Please design the wheel that a motor's worm drives in a small gearbox. It passes its torque to a steel pinion on the same axis.

Heights are from the worm's axis, positive upward.
- Worm: brass, one start, right-handed, module 0.8, pitch diameter 6.4 mm, 17.31 mm from the wheel's axis. It turns at up to 11,000 rpm; the wheel must turn at 314 rpm.
- Pinion: 13 teeth, module 0.8, profile shift +0.3, from -14 to +0.5 mm.
- The gear that the pinion drives has its axis 28.4 mm away, a tip radius of 23.8 mm and its top at -5.6 mm.
- Housing: wall at 15.5 mm radius, ceiling at +3.8 mm. A boss of 7.4 mm diameter hangs from the ceiling to +0.8 mm, on the wheel's axis.

Peak torque is 0.47 N m, both ways. The gears are greased. We need 100,000 a year.

11,000 to 314 rpm with a one-start worm means 35 teeth. Their helix is 7.2°, the worm's lead angle, and the pitch radius is 14.1 mm. At the peak the teeth carry 0.47 / 0.0141 = 33 N. Over a 6 mm face that is about 33 / (6 x 0.8 x 0.37) = 19 MPa if the full width bears. It doesn't: a cylindrical worm touches straight helical teeth only near the middle of the face. If half the width carries the load, the stress is 33 / (3 x 0.8 x 0.37) = 37 MPa. Acetal yields at about 65 MPa, so it takes the peak now and then, but not at every turn: over millions of turns it bears only about 30 MPa. It slides well on a metal worm. Whether the teeth last, and how fast so small a contact wears, must still be tried in a greased gearbox under load.

The blank is moulded directly on the pinion, whose own teeth key it over 4.6 mm of length. The helical teeth are hobbed afterwards, so the mould can open straight and the teeth run true to the pinion.

The top is hollowed out to 11 mm radius. That makes room for the ceiling's boss and leaves an even section: a 2.2 mm web and a rim of about 2 mm. Below, a hub of 8 mm radius ends at -4.6 mm, 1 mm above the driven gear, which it overlaps.

The part in CadQuery (millimetres):

```python
"""Cluster gear."""

import math
import cadquery as cq

DRAFT = 1
MODULE = 0.8
PRESSURE_ANGLE = 20
PINION_BACKLASH = 0.08
WORM_BACKLASH = 0.09
PINION_TEETH = 13
PINION_SHIFT = 0.3
WORM_WHEEL_TEETH = 35
WORM_PITCH_D = 6.4
LEAD_ANGLE = math.degrees(math.asin(MODULE / WORM_PITCH_D))
CLUSTER_ANGLE = 52
SPLIT_Z = 42  # the worm's axis, from which the brief counts its heights
GEAR_Z = 28.4
GEAR_W = 8
WORM_WHEEL_W = 6


def slope(degrees):
    return math.tan(math.radians(degrees))


def polar(r, degrees):
    return r * math.cos(math.radians(degrees)), r * math.sin(math.radians(degrees))


def turned(points):
    """Revolves an outline of (radius, height) about Z."""
    return cq.Workplane("XZ").polyline(points).close().revolve(360, (0, 0, 0), (0, 1, 0))


def every(count, first=0.0):
    return [first + 360 * k / count for k in range(count)]


def tooth_outline(z, teeth, backlash, shift=0.0, helix=0.0, first=0.0):
    """Involute teeth at height z, each flank drawn as an arc; the first tooth points along the angle first."""
    cos_helix = math.cos(math.radians(helix))
    pitch_r, alpha = MODULE * teeth / 2 / cos_helix, math.atan(slope(PRESSURE_ANGLE) / cos_helix)
    base_r, tip_r, root_r = pitch_r * math.cos(alpha), pitch_r + MODULE * (1 + shift), pitch_r - MODULE * (1.25 - shift)
    thick = (MODULE * (math.pi / 2 + 2 * shift * slope(PRESSURE_ANGLE)) - backlash) / cos_helix

    def half_angle(r):
        roll = math.acos(min(base_r / r, 1))
        return math.degrees(thick / 2 / pitch_r + math.tan(alpha) - alpha - math.tan(roll) + roll)

    mid_r = (root_r + tip_r) / 2
    outline = cq.Workplane("XY", origin=(0, 0, z)).moveTo(*polar(root_r, first - 360 / teeth + half_angle(root_r)))
    for a in every(teeth, first):
        outline = (
            outline.lineTo(*polar(root_r, a - half_angle(root_r)))
            .threePointArc(polar(mid_r, a - half_angle(mid_r)), polar(tip_r, a - half_angle(tip_r)))
            .threePointArc(polar(tip_r, a), polar(tip_r, a + half_angle(tip_r)))
            .threePointArc(polar(mid_r, a + half_angle(mid_r)), polar(root_r, a + half_angle(root_r)))
        )
    return outline.close()


WORM_WHEEL_R = MODULE * WORM_WHEEL_TEETH / 2 / math.cos(math.radians(LEAD_ANGLE))
WORM_WHEEL_PHASE = 90 + 180 / WORM_WHEEL_TEETH  # a gap faces the worm
CLUSTER_HUB_R, CLUSTER_HUB_Z = 8, GEAR_Z + GEAR_W + 1  # clear of the gear at the end play of both

low, high = SPLIT_Z - WORM_WHEEL_W / 2, SPLIT_Z + WORM_WHEEL_W / 2
twist = math.degrees(WORM_WHEEL_W / 2 * slope(LEAD_ANGLE) / WORM_WHEEL_R)

sections = [
    tooth_outline(z, WORM_WHEEL_TEETH, WORM_BACKLASH, helix=LEAD_ANGLE, first=WORM_WHEEL_PHASE + turn).val()
    for z, turn in ((low, -twist), (high, twist))
]
worm_wheel = cq.Workplane(obj=cq.Solid.makeLoft(sections, True))

hub_end_r = CLUSTER_HUB_R - (low - CLUSTER_HUB_Z) * slope(DRAFT)
hub = turned([(0, CLUSTER_HUB_Z), (hub_end_r, CLUSTER_HUB_Z), (CLUSTER_HUB_R, low), (0, low)])

recess = turned([
    (0, high),
    (0, SPLIT_Z),
    (CLUSTER_HUB_R - 0.2, SPLIT_Z),
    (CLUSTER_HUB_R, low + 2.2),
    (11, low + 2.2),
    (11.1, high),
])

pinion = tooth_outline(
    CLUSTER_HUB_Z, PINION_TEETH, PINION_BACKLASH, PINION_SHIFT, first=CLUSTER_ANGLE + 180
).extrude(SPLIT_Z - CLUSTER_HUB_Z)

result = worm_wheel.union(hub).cut(recess).cut(pinion)
```
